The main landing legs of our survey drone are flat metal springs, and a flat bar with square edges drags badly at 20 m/s. Design a cover for the right leg that cuts this drag.

Measure from the upper bend. The straight part of the leg is 235 mm long and slopes down at 30 degrees. It is 6 mm thick throughout. Its width, which lies along the airflow, tapers evenly from 34 mm at the top to 16 mm at the bottom, the same amount on both edges. Beyond each end the spring bends with a 36 mm inside radius.

The spring flexes at every landing, and the cover mustn't hinder it at the bends. Air load is slight. Grass and grit will strike it. Sixty a year for this side.

Only the two edges of the bar need a better shape, so the cover is a thin shell that drops over the leg from above and leaves the underside bare. I sinter it in PA12. The taper and the hollow edges then need no tool, and nylon bends with the spring.

The nose is a half-ellipse 7 mm ahead of the bar. The tail runs 18 mm behind it and ends 1 mm thick. Overall height is 7.1 mm against the bar's 6, so the frontal area grows by 18%. The better shape far outweighs that, since it cuts the drag coefficient to less than half.

The wall is 1 mm. Nose and tail are hollow, and their lower lips finish level with the bar's underside, with 0.1 mm at each edge for glue.

It is 219 mm long and stops 8 mm short of each bend, so the bends stay free. The section follows the bar's taper, from 59 mm long at the top to 42 mm at the bottom.

The model, in CadQuery:

```python
"""Leg fairing right."""

import math
import cadquery as cq

DATUM = 300  # the wing's chord plane above the floor; BOW_SEAT_Z, the spring's seat, counts from it
BOND = 0.1  # glue line
LEAF_W = 34
LEAF_T = 6
FOOT = (22, 10)
BOW_SEAT_Z = -155
BOW_FLAT = 62
BOW_ANGLE = 30
BOW_BEND_R = 36
BOW_TIP_W = 16
LEG_FAIRING, LEG_FAIRING_SKIN, LEG_FAIRING_CLEAR = (7, 18), 1, 8  # ahead of the leaf and behind it; its wall; short of its bends


def steps(a, b, count):
    return [a + (b - a) * k / count for k in range(count + 1)]


BOW_DROP = DATUM + BOW_SEAT_Z - FOOT[1] - LEAF_T
BOW_KNEE = BOW_FLAT + BOW_DROP / math.tan(math.radians(BOW_ANGLE))
BOW_TANGENT = (BOW_BEND_R + LEAF_T) * math.tan(math.radians(BOW_ANGLE / 2))  # from a bend's outer corner to where it begins
BOW_TAPER = (BOW_FLAT + BOW_TANGENT * math.cos(math.radians(BOW_ANGLE)), BOW_KNEE - BOW_TANGENT)


def make_leg_fairing_right():
    """A shell bonded over the straight of a main leg; it gives the leaf a round nose and a fine tail.

    x runs down the leg from the upper bend's corner, as it would be unrounded, 11.3 before the straight begins; y points aft; z = 0 is the leaf's upper face.
    """
    (nose, tail), (root, knee), cos = LEG_FAIRING, BOW_TAPER, math.cos(math.radians(BOW_ANGLE))
    top, lip = BOND + LEG_FAIRING_SKIN, LEG_FAIRING_SKIN - LEAF_T
    middle = (top - LEAF_T) / 2

    def section(x):
        half = (LEAF_W + (BOW_TIP_W - LEAF_W) * (BOW_FLAT + x * cos - root) / (knee - root)) / 2 + BOND
        outside, inside = ([(-half - 1 - (nose - 1 - wall) * math.sin(a), middle + (top - middle - wall) * math.cos(a)) for a in steps(math.pi, 0, 8)]
                           for wall in (0, LEG_FAIRING_SKIN))
        back = [(half + 1, top), (half + tail, middle + 0.5), (half + tail, middle - 0.5), (half + 1, -LEAF_T), (half, -LEAF_T), (half, lip),
                (half + 1, lip), (half + 0.7 * tail, middle - 0.5), (half + 0.7 * tail, middle + 0.5), (half + 1, BOND)]
        return (
            cq.Workplane("YZ", origin=(x, 0, 0))
            .spline(outside, parameters=list(range(len(outside))))
            .polyline([*back, inside[-1]], includeCurrent=True)
            .spline(inside[::-1], parameters=list(range(len(inside))))
            .lineTo(-half, lip)
            .lineTo(-half, -LEAF_T)
            .close()
            .val()
        )

    ends = (BOW_TANGENT + LEG_FAIRING_CLEAR, (BOW_KNEE - BOW_FLAT) / cos - BOW_TANGENT - LEG_FAIRING_CLEAR)
    return cq.Workplane(obj=cq.Solid.makeLoft([section(x) for x in ends], True))


result = make_leg_fairing_right()
```
